When a drawer is locked, a steel cam turns up into the wooden rail above it. The strike protects the wood there and takes the pull. Sizes in mm from the rail's front face and the lock's centre line.

- The rail is 50 deep and 22 high; it can be recessed and mortised to suit.
- The cam is 4 thick, centred 35.5 behind the rail's front face. It rises 9.5 above the rail's underside, and while turning it reaches up to 31 to one side.
- Pull on the locked drawer: 220 N, forward.
- The drawer's front passes 2.5 below the rail, as far back as 26. Behind that there is more than 20 of room.
- Indoors. Two per cabinet, 3,000 a year.

The pull presses the cam against the front edge of the opening, so the metal belongs there. The plate is DC01 sheet, 1.5 thick, laser-cut to 104 × 22 with round ends that suit a routed recess, and zinc plated.

The slot is 74 × 8: 2 mm of room on each face of the cam, and about 5 mm beyond its swing, whichever way the lock turns. It sits 3.5 mm behind the plate's middle. That leaves a band of 10.5 mm in front, where the force comes, and 3.5 mm behind. With its ends held, the front band sees 220 × 74 / 8 / (1.5 × 10.5² / 6) = 74 MPa.

Two 4 mm holes, 88 apart, take wood screws beyond the slot's ends. Let in by its own thickness, the plate lies flush with the rail. The screws' heads stand proud, but behind the drawer's front.

CAD program (CadQuery, mm):

```python
"""Strike. The origin is the plate's middle, on the lock's centre line and 32 behind the rail's front face.
y runs to the rear; z = 0 is the face that shows, and z runs up into the rail."""

import cadquery as cq

CLEAR = 4
MOULD_T = 8
LOCK_L = 25
CAM_SEAT = LOCK_L + 0.5  # from the drawer front's panel back to the cam; the panel lies MOULD_T behind the rail's front face
CAM_T = 4
STRIKE_L, STRIKE_W, STRIKE_T, STRIKE_HOLES, STRIKE_Y = 104, 22, 1.5, 88, 32
SLOT_L = 74
SLOT_W = CAM_T + 4
SLOT_Y = MOULD_T + CAM_SEAT + CAM_T / 2


def both(size):
    return -size / 2, size / 2


strike = (
    cq.Workplane("XY")
    .slot2D(STRIKE_L, STRIKE_W)
    .pushPoints([(0, SLOT_Y - STRIKE_Y)])
    .slot2D(SLOT_L, SLOT_W)
    .pushPoints([(x, 0) for x in both(STRIKE_HOLES)])
    .circle(CLEAR / 2)
    .extrude(STRIKE_T)
)

result = strike
```
